This is the body of a 0.5 kg indoor classroom robot; we need 300 a year. Measure x from the middle, y rearward from the front face, z from the floor.

- Gearmotors: outer faces at x ±43; shaft at y 87, z 32.5; 4 mm peg 11 ahead; two M3 bolts 20.5 ahead, 17.5 apart.
- Tyres begin at x ±47.
- On top, at z 48, M3: camera (±7, 10); pillars (±16, 21 and 67); battery box (±16, 85 and 115). Also a 12 mm lead hole and a 12.5 × 23.5 servo opening.
- Underneath, at z 17, M3: castor (±16.5, 11); sensor strips (±31.5, 10 and 22).
- Front: M3 on 48 × 16, centred at z 32.5.
- Rear: switch cut-out 19.4 × 13, panel 0.8 to 2.5 thick.
- Construction beams with 4 mm holes at 8 mm pitch fix at both ends, on both sides.

Keep it light: pupils lift it by any end.

Mounting faces are wanted on six sides, so I fold one sheet: deck, front and rear walls, two side walls and a lower front flange, with five bends. At 300 a year this needs no die of its own. I choose 5052-H32, which bends well at an inside radius equal to its 2 mm thickness; 2 mm also suits the snap-in switch.

The body is 90 wide, which puts the inner wall faces on the gearmotors and leaves 2 mm to the tyres. The flange has two tabs reaching back to y 27 for the strips' rear screws. The side walls run on into ears: at the front a ring of eight 4 mm holes on a 16 mm circle, at the rear rows of three at 8 mm pitch. The rear wall narrows toward its foot, so that the rear ears find room beside it in the flat blank. Five windows in the deck save about 12 g. Holes close to bends are drilled in a jig. Anodising gives a finish that handling does not wear off quickly.

CAD program (build123d, mm):

```python
"""Chassis. x and y are as in the brief; z is measured from the chassis's lower edge, 17 above the floor."""

import math
from build123d import *

UP = (Align.CENTER, Align.CENTER, Align.MIN)
SIDES = (-1, 1)
M3_CLEAR = 3.4
M3_CLOSE = 3.2
CHASSIS_W, CHASSIS_H, CHASSIS_Z = 90, 31, 17
CHASSIS_L = 125
SHEET, BEND_R = 2, 2
OUTER_R = BEND_R + SHEET
WALL_TOP = CHASSIS_H - OUTER_R
END_W = CHASSIS_W - 2 * OUTER_R
RELIEF = OUTER_R + SHEET / 2
GRID, GRID_HOLE = 8, 4  # the kit's building grid
EAR_D, EAR_Y, EAR_BORE = 24, -17, 8
TAIL_L, TAIL_H, TAIL_ANGLE, TAIL_R, TAIL_HOLE_Y = 26, 26, 35, 4, 14  # rear ears
FRONT_FLANGE, FLANGE_TAB_W, FLANGE_TAB_R = 17, 17, 3  # carries the castor, and a strip on each of its two tabs
REAR_FOOT_W, REAR_TAPER_Z = 48, 24
BEND_SLOT, BEND_SLOT_X = 18, 23  # two slots through the front bend
CORNER_HOLE, CORNER_HOLE_AT = 8, (34.5, 13)
CROSS_SLOT, CROSS_SLOT_AT = 14, (20, 12)
SERVO_CUT, SERVO_Y = (12.5, 23.5), 30  # for the kit's optional servo
CABLE_HOLE = 12
CABLE_HOLE_Y = 54
DECK_SLOT, DECK_SLOT_X, DECK_SLOT_YS = 18, 30, (38, 62)
STACK_WINDOW, STACK_WINDOW_X, WINDOW_R = (12, 32), 17, 4  # windows lighten the deck under the boards
BOX_WINDOW, BOX_SIDE_WINDOW, BOX_WINDOW_X = (20, 32), (14, 32), 29  # and under the battery box
SHAFT_HOLE, PEG_HOLE = 11, 4.5
SIDE_WINDOW, SIDE_WINDOW_Y = (9, 6), 55
KEY_SLOT, KEY_SLOT_W, KEY_SLOT_AT = (20, 13), 6, (12, 21)  # L-shaped cable slot
TYRE_D = 65
AXLE_Y, AXLE_Z = 87, TYRE_D / 2
BOLT_BACK = 20.5
BOLT_SPAN = 17.5
PEG_BACK = 11
CASTOR_SCREW_Y = 11
CASTOR_SPAN = 33
STRIP_X = 31.5
STRIP_SPAN = 60
STRIP_END = 5
STRIP_Y = -20  # midway between a sensor strip's front screw and the first of its two in the flange
STRIP_ROOT_SPAN = 12
PIN_PITCH = 2.54
PLATE_SPAN = (6 * GRID, 2 * GRID)
FOOT_SPAN = 14
FOOT_SCREW_Y = 10
STACK_Y = 44
PILLAR_SPAN = (32, 46)
HOLDER_AT = (0, 100)
HOLDER_HOLES = (32, 30)
SWITCH_Z = 16  # in the rear wall
SWITCH_CUT = (19.2, 13)


def row(count, pitch=PIN_PITCH):
    """Evenly spaced places along x, for holes, slots and windows."""
    return GridLocations(pitch, 1, count, 1)


def corners(span):
    return GridLocations(*span, 2, 2)


def pair(span, x=0):
    return [x + side * span / 2 for side in SIDES]


def four(span, middle):
    return [(x, y) for y in pair(span[1], middle[1]) for x in pair(span[0], middle[0])]


STRIP_FRONT_Y, STRIP_REAR_Y = pair(STRIP_SPAN, STRIP_Y)
STRIP_ROOT_YS = (STRIP_REAR_Y, STRIP_REAR_Y + STRIP_ROOT_SPAN)
STRIP_SCREWS = [(x, y) for y in STRIP_ROOT_YS for x in pair(2 * STRIP_X)]
CASTOR_SCREWS = [(x, CASTOR_SCREW_Y) for x in pair(CASTOR_SPAN)]
FOOT_SCREWS = [(x, FOOT_SCREW_Y) for x in pair(FOOT_SPAN)]
HOLDER_SCREWS = four(HOLDER_HOLES, HOLDER_AT)


def side_wall():
    """A side wall with both ears, in y and z."""
    slope = math.tan(math.radians(TAIL_ANGLE))
    tip = CHASSIS_L + TAIL_L
    axle = (AXLE_Y, AXLE_Z - CHASSIS_Z)
    with BuildSketch() as wall:
        Polygon((EAR_Y, 0), (CHASSIS_L, 0), (tip, TAIL_L * slope), (tip, TAIL_L * slope + TAIL_H), (CHASSIS_L, TAIL_H),
                (CHASSIS_L - RELIEF, TAIL_H), (CHASSIS_L - RELIEF, WALL_TOP), (RELIEF, WALL_TOP), (RELIEF, EAR_D), (EAR_Y, EAR_D), align=None)
        fillet(wall.vertices().group_by(Axis.X)[-1], TAIL_R)
        with Locations((EAR_Y, EAR_D / 2)):
            Circle(EAR_D / 2)
            Circle(EAR_BORE / 2, mode=Mode.SUBTRACT)
            with PolarLocations(GRID, 8):
                Circle(GRID_HOLE / 2, mode=Mode.SUBTRACT)
        for step in (-1, 0, 1):
            with Locations(Location((CHASSIS_L + TAIL_HOLE_Y, TAIL_H / 2 + TAIL_HOLE_Y * slope + step * GRID), TAIL_ANGLE)):
                if step:
                    with row(3, GRID):
                        Circle(GRID_HOLE / 2, mode=Mode.SUBTRACT)
                else:
                    SlotCenterToCenter(2 * GRID, GRID_HOLE, mode=Mode.SUBTRACT)
        with Locations(axle):  # TT gearmotor face: shaft and peg
            Circle(SHAFT_HOLE / 2, mode=Mode.SUBTRACT)
            with Locations((-PEG_BACK, 0)):
                Circle(PEG_HOLE / 2, mode=Mode.SUBTRACT)
        with Locations((SIDE_WINDOW_Y, axle[1])):
            SlotOverall(*SIDE_WINDOW, mode=Mode.SUBTRACT)
        with Locations(KEY_SLOT_AT):
            for size in ((KEY_SLOT[0], KEY_SLOT_W), (KEY_SLOT_W, KEY_SLOT[1])):
                RectangleRounded(*size, SHEET, align=(Align.MIN, Align.MAX), mode=Mode.SUBTRACT)
    return wall.sketch


def deck_openings():
    with BuildSketch() as openings:
        with Locations((0, CABLE_HOLE_Y)):
            Circle(CABLE_HOLE / 2)
        with Locations((0, SERVO_Y)):
            RectangleRounded(*SERVO_CUT, SHEET / 2)
        with Locations((0, CROSS_SLOT_AT[1])), row(2, 2 * CROSS_SLOT_AT[0]):
            SlotOverall(CROSS_SLOT, GRID_HOLE)
        with Locations(*[(0, y) for y in DECK_SLOT_YS]), row(2, 2 * DECK_SLOT_X):
            SlotOverall(DECK_SLOT, GRID_HOLE, rotation=90)
        with Locations(*four(PILLAR_SPAN, (0, STACK_Y)), *FOOT_SCREWS, *HOLDER_SCREWS):
            Circle(M3_CLEAR / 2)
        with Locations((0, STACK_Y)), row(2, 2 * STACK_WINDOW_X):
            RectangleRounded(*STACK_WINDOW, WINDOW_R)
        with Locations(HOLDER_AT):
            RectangleRounded(*BOX_WINDOW, WINDOW_R)
            with row(2, 2 * BOX_WINDOW_X):
                RectangleRounded(*BOX_SIDE_WINDOW, WINDOW_R)
    return openings.sketch


def front_flange():
    """The flat of the front flange, in x and y."""
    tab_x, tab_end = END_W / 2 - FLANGE_TAB_W, STRIP_ROOT_YS[-1] + STRIP_END
    with BuildSketch() as flange:
        half = [(END_W / 2, OUTER_R), (END_W / 2, tab_end), (tab_x, tab_end), (tab_x, FRONT_FLANGE)]
        Polygon(*half, *[(-x, y) for x, y in reversed(half)], align=None)
        fillet(flange.vertices().filter_by(lambda corner: corner.Y > OUTER_R + SHEET), FLANGE_TAB_R)
        for places, hole in ((CASTOR_SCREWS, M3_CLEAR), (STRIP_SCREWS, M3_CLOSE)):
            with Locations(*places):
                Circle(hole / 2, mode=Mode.SUBTRACT)
    return flange.sketch


def rear_wall():
    """The rear wall, in x and z; it narrows toward its foot, so that the ears lie beside it in the blank."""
    with BuildSketch() as wall:
        half = [(REAR_FOOT_W / 2, OUTER_R), (END_W / 2, REAR_TAPER_Z), (END_W / 2, WALL_TOP)]
        Polygon(*half, *[(-x, z) for x, z in reversed(half)], align=None)
        fillet(wall.vertices().group_by(Axis.Y)[0], TAIL_R)
        with Locations((0, SWITCH_Z)):
            Rectangle(SWITCH_CUT[0] + 0.2, SWITCH_CUT[1], mode=Mode.SUBTRACT)  # snap-in rocker switch 21 x 15, in 2 mm sheet
    return wall.sketch


with BuildPart() as chassis:
    with BuildSketch(Plane.YZ):  # deck, front wall and their bends in section
        with Locations((CHASSIS_L / 2, CHASSIS_H / 2)):
            RectangleRounded(CHASSIS_L, CHASSIS_H, OUTER_R)
            RectangleRounded(CHASSIS_L - 2 * SHEET, CHASSIS_H - 2 * SHEET, BEND_R, mode=Mode.SUBTRACT)
        with Locations((OUTER_R, 0)):
            Rectangle(CHASSIS_L, WALL_TOP, align=Align.MIN, mode=Mode.SUBTRACT)
    extrude(amount=END_W / 2, both=True)
    extrude(front_flange(), amount=SHEET, dir=(0, 0, 1))
    with Locations((0, CHASSIS_L / 2, WALL_TOP)), corners((CHASSIS_W, CHASSIS_L)):  # corner reliefs
        Box(2 * RELIEF, 2 * RELIEF, OUTER_R, align=UP, mode=Mode.SUBTRACT)
    extrude(Plane.XZ.offset(-CHASSIS_L) * rear_wall(), amount=SHEET, dir=(0, -1, 0))
    with BuildSketch(Plane.XZ.offset(-RELIEF)):  # side bends
        with Locations((0, CHASSIS_H / 2)):
            RectangleRounded(CHASSIS_W, CHASSIS_H, OUTER_R)
            RectangleRounded(CHASSIS_W - 2 * SHEET, CHASSIS_H - 2 * SHEET, BEND_R, mode=Mode.SUBTRACT)
        Rectangle(CHASSIS_W, 2 * WALL_TOP, mode=Mode.SUBTRACT)
    extrude(amount=2 * RELIEF - CHASSIS_L)
    for side in SIDES:
        extrude(Plane.YZ.offset(side * CHASSIS_W / 2) * side_wall(), amount=SHEET, dir=(-side, 0, 0))
    with Locations((0, 0, WALL_TOP)), row(2, 2 * BEND_SLOT_X):
        Box(BEND_SLOT, 2 * OUTER_R, OUTER_R, align=UP, mode=Mode.SUBTRACT)
    with BuildSketch(Plane.YZ):  # TT gearmotor face: two bolts
        with Locations(*[(AXLE_Y - BOLT_BACK, AXLE_Z - CHASSIS_Z + side * BOLT_SPAN / 2) for side in SIDES]):
            Circle(M3_CLEAR / 2)
    extrude(amount=CHASSIS_W / 2, both=True, mode=Mode.SUBTRACT)
    extrude(Plane.XY.offset(CHASSIS_H) * deck_openings(), amount=-SHEET, mode=Mode.SUBTRACT)
    with Locations((0, CORNER_HOLE_AT[1], CHASSIS_H)), row(2, 2 * CORNER_HOLE_AT[0]):
        Hole(CORNER_HOLE / 2, SHEET)
    with BuildSketch(Plane.XZ):
        with Locations((0, CHASSIS_H / 2)), corners(PLATE_SPAN):
            Circle(M3_CLEAR / 2)
    extrude(amount=-SHEET, mode=Mode.SUBTRACT)

result = chassis.part
```
